Close the right side of a robot's shoulder over the reducer that swings the upper arm. Dimensions run from the J1 axis at floor level: x forward, z up, y outward to the right.

- Land at y 68, under a gasket 0.8 thick when squeezed. It follows a radius of 87 round the arm's axis (x 40, z 342) and runs down both sides of the drum. M4 at (x, z) = (−47, 357), (−76, 280), (−77, 211), (−91, 197), (91, 197), (77, 211), (98, 284), (96, 400).
- One more M4 at (0, 196), on a boss at y 107. It lies inside the seal line.
- Inside the land the shoulder's cheek stands out to y 69.5 at its edge, and to y 74 from about 2 mm further in. Its edge has a radius of 74 round the arm's axis and spreads lower down. It passes 6.6 mm from the centre of the M4 at (96, 400), 7 mm from that at (98, 284) and at least 8 mm from the other six.
- Reducer flange and screw heads: Ø142 round the arm's axis, out to y 88.
- Along the bottom, a foam strip on the shoulder's skirt, which stands 10 mm inside the Ø240 drum line, needs squeezing to 5.5 mm.
- The fixed base ends at z 181, but for a stop at the rear that stands to z 194, 123 mm from the J1 axis at the nearest. The shoulder turns past it.

The cover is hosed and knocked about. Yearly need: 400.

A deep dome with a curved skin, needed 400 times a year, suits a sand casting in A356, moulded dome up. Its sides lean inward, from about 2° at the front to 19° at the rear, so the pattern draws.

The wall is 4.5 mm. Along the bottom this sets the strip's gap: the skirt is 10 mm inside the drum line, and 10 − 4.5 leaves the 5.5 mm asked for. The lower edge is milled to z 183, with the side of the cutter in the setting that faces the rim, and clears the base by 2 mm. Cast to size instead, it would lose 1.3 mm of that to draft, and a sand casting of this size is true only to about 1 mm, so it could rub on the base as the shoulder turns. The casting has at least 2 mm to spare there for the cut.

The rim is faced flat for the gasket. The M4 heads sit in Ø8 recesses, 8.5 mm above the rim. At the two lowest screws the drum's skin is only about 9 mm beyond the rim, so there the seats drop to 4 mm.

Two screw bosses are cast very near the raised cheek: 0.6 mm from its edge at (96, 400) and 1 mm at (98, 284), which is no more than the casting is true to. So both are milled back to 1.5 mm from the cheek, 6.5 mm deep from the rim, in the setting that faces it. At least 2.8 mm of metal is left beside their holes.

The middle screw's seat is at y 114, leaving 7 mm of metal under it. That screw pierces the wet side, so its seat is flat for a bonded seal washer.

The model, in CadQuery:

```python
"""Shoulder cover right. The origin is the brief's, but y points to the left here, so the cover lies at negative y."""

import math
import cadquery as cq

J2_X, J2_Z = 40, 342
STOCK = 2  # on cast faces that are machined
GAP = 0.8
CLEAR = {3: 3.4, 4: 4.5, 5: 5.5, 6: 6.6, 8: 9}
DRUM_LOW, FLOOR = 182, 242
CHEEK_IN = 61
CHEEK_LAND = 68
CHEEK_R, CHEEK_SLOPE, CHEEK_SHIFT = 88, 0.19, 0.15  # the rim leans in, and more so at the back
SHELL = 4
SKIRT_R = 112
SHOULDER_ROWS = [(172, -120, 120, 120), (226, -120, 120, 120), (256, -120, 131, 119.5), (300, -121, 162, 119),
                 (342, -112, 184, 117), (390, -100, 188, 108), (440, -92, 184, 91)]
SHOULDER_SCREWS = [(-47, 357), (-76, 280), (-77, 211), (-91, 197), (91, 197), (77, 211), (98, 284), (96, 400)]
SKIRT_SCREW_Z = 196


def side_view(height):
    """The plane that looks at the cover from outside, in x and z; heights are |y|."""
    return cq.Workplane("XZ", origin=(0, -height, 0))


def outline(plane, circles, inset=0):
    """The taut line round circles (x, y, r), counter-clockwise; a negative r is a hollow."""
    circles = [(cq.Vector(x, y), r - inset) for x, y, r in circles]
    runs = []
    for (a, ra), (b, rb) in zip(circles, circles[1:] + circles[:1]):
        way = math.atan2((b - a).y, (b - a).x) + math.asin((ra - rb) / (b - a).Length)
        out = cq.Vector(math.sin(way), -math.cos(way))
        runs.append((a + out * ra, b + out * rb))
    line = plane.moveTo(runs[0][0].x, runs[0][0].y)
    for (_, q), (then, _) in zip(runs, runs[1:] + runs[:1]):
        line = line.lineTo(q.x, q.y).tangentArcPoint((then.x, then.y), relative=False)
    return line.close()


def post(r, low, high, spot, taper):
    """A round boss; it narrows by taper toward its high end."""
    x, z = spot
    return cq.Solid.makeCone(r, r - taper, high - low, cq.Vector(x, -low, z), cq.Vector(0, -1, 0))


def section(z, low, high, half):
    """A full oval at height z, low to high along x and half wide."""
    mid, rise, edges = (low + high) / 2, (high - low) / 2, []
    turns = [k * math.pi / 400 for k in range(401)]
    for way in (1, -1):
        fine = [cq.Vector(mid + rise * math.cos(t), -way * half * math.sin(t), z) for t in turns]
        run = [0]
        for a, b in zip(fine, fine[1:]):
            run.append(run[-1] + (b - a).Length)
        step = run[-1] / 14
        points, i = [fine[0]], 0
        for k in range(1, 14):
            s = k * step
            while run[i + 1] <= s:
                i += 1
            points.append(fine[i] + (fine[i + 1] - fine[i]) * ((s - run[i]) / (run[i + 1] - run[i])))
        points.append(fine[-1])
        ends = [cq.Vector(0, -k * way * step, 0) for k in (1, -1)]
        edges.append(cq.Edge.makeSpline(points, tangents=ends, parameters=list(range(15)), scale=False))
    return cq.Wire.assembleEdges(edges)


def even(rows, count):
    """Rows at even steps, on curves that pass through the given ones and never overshoot them."""
    steps = [math.hypot(b[0] - a[0], max(abs(v - u) for u, v in zip(a[1:], b[1:]))) for a, b in zip(rows, rows[1:])]
    rates = [[(v - u) / h for u, v in zip(a, b)] for a, b, h in zip(rows, rows[1:], steps)]
    slopes = [rates[0], *([2 * p * q / (p + q) if p * q > 0 else 0 for p, q in zip(a, b)] for a, b in zip(rates, rates[1:])), rates[-1]]
    out = []
    for i in range(count):
        s, k = i * sum(steps) / (count - 1), 0
        while k < len(steps) - 1 and s > steps[k]:
            s, k = s - steps[k], k + 1
        t, h = s / steps[k], steps[k]
        out.append([(1 + 2 * t) * (1 - t) ** 2 * a + t * (1 - t) ** 2 * h * p + t * t * (3 - 2 * t) * b + t * t * (t - 1) * h * q
                    for a, b, p, q in zip(rows[k], rows[k + 1], slopes[k], slopes[k + 1])])
    return out


def flowing(rows, count, wall=0):
    """A smooth solid through rows (height, low, high, half width); with wall, the room inside it."""
    def thick(k, i):
        a, b = rows[max(k - 1, 0)], rows[min(k + 1, len(rows) - 1)]
        return wall * math.hypot(1, (b[i] - a[i]) / (b[0] - a[0]))
    inner = [(r[0], r[1] + thick(k, 1), r[2] - thick(k, 2), r[3] - thick(k, 3)) for k, r in enumerate(rows)]
    return cq.Solid.makeLoft([section(*r) for r in even(inner, count)])


CHEEK = [(140, 160, 20), (140, FLOOR - 22, 20), (107, 250, -10), (J2_X, J2_Z, CHEEK_R), (22, 280, 110), (-101, FLOOR + 8, -8), (-140, FLOOR - 20, 20), (-140, 160, 20)]


def cheek_wire(height, inset=0):
    out = height - CHEEK_IN
    plane = cq.Workplane("XZ", origin=(out * CHEEK_SHIFT, -height, 0))
    return outline(plane, CHEEK, inset + out * CHEEK_SLOPE).val()


def shoulder_skin(wall=0):
    return flowing(SHOULDER_ROWS, 14, wall)


SHOULDER_RIM = CHEEK_LAND + GAP
SHOULDER_SEATS = [SHOULDER_RIM + h for h in (8.5, 8.5, 8.5, 4, 4, 8.5, 8.5, 8.5)]
SKIRT_SEAT = 114
COVER_LOW = DRUM_LOW + 1  # the lower edge, 2 above the fixed base
CHEEK_FRONT = [(105, 268, -22), (J2_X, J2_Z, 74), (60, 250, 10)]  # the raised cheek's edge at the two screws nearest to it, closed across the open room
CHEEK_GAP = 1.5  # from that edge to their bosses


def shoulder_cover_casting():
    """The cover's outer form, less the room in it."""
    rim = SHOULDER_RIM - STOCK
    room = cq.Workplane(obj=cq.Solid.makeLoft([cheek_wire(h, SHELL + 0.5) for h in (rim - 3, 125)], True))
    room = room.intersect(cq.Workplane(obj=shoulder_skin(SHELL + 0.5)))
    for spot in SHOULDER_SCREWS:
        room = room.cut(cq.Workplane(obj=post(5.8, rim - 4, 124, spot, -1.8)))
    room = room.cut(cq.Workplane(obj=post(5, SKIRT_R - 5 - STOCK, 124, (0, SKIRT_SCREW_Z), -1.5)))

    cover = cq.Workplane(obj=cq.Solid.makeLoft([cheek_wire(h) for h in (rim, 124)], True))
    return cover.intersect(cq.Workplane(obj=shoulder_skin())).cut(room)


def shoulder_cover_cuts():
    """What is machined away, from the rim and from outside."""
    cuts = [
        # Gasket face
        side_view(SHOULDER_RIM).center(15, 306).rect(270, 290).extrude(-3),
        # Lower edge
        side_view(122).center(0, COVER_LOW - 15).rect(230, 30).extrude(SHOULDER_RIM - 3 - 122),
        # Way for the cheek
        outline(side_view(SHOULDER_RIM + 6.5), [(x, z, r + CHEEK_GAP) for x, z, r in CHEEK_FRONT]).extrude(-9.5),
        # Middle boss
        side_view(SKIRT_R - 5).center(0, SKIRT_SCREW_Z).circle(7).extrude(-3),
        # Screw holes
        side_view(SHOULDER_RIM).pushPoints(SHOULDER_SCREWS).circle(CLEAR[4] / 2).extrude(9),
        # Middle screw hole
        side_view(SKIRT_R - 5).center(0, SKIRT_SCREW_Z).circle(CLEAR[4] / 2).extrude(7.5),
    ]
    # Screw recesses
    for spot, seat in zip(SHOULDER_SCREWS, SHOULDER_SEATS):
        cuts.append(side_view(seat).center(*spot).circle(8 / 2).extrude(112 - seat))
    cuts.append(side_view(SKIRT_SEAT).center(0, SKIRT_SCREW_Z).circle(8 / 2).extrude(122 - SKIRT_SEAT))
    return cuts


def make_shoulder_cover_right():
    cover = shoulder_cover_casting()
    for cut in shoulder_cover_cuts():
        cover = cover.cut(cut, clean=False)
    return cover


result = make_shoulder_cover_right()
```
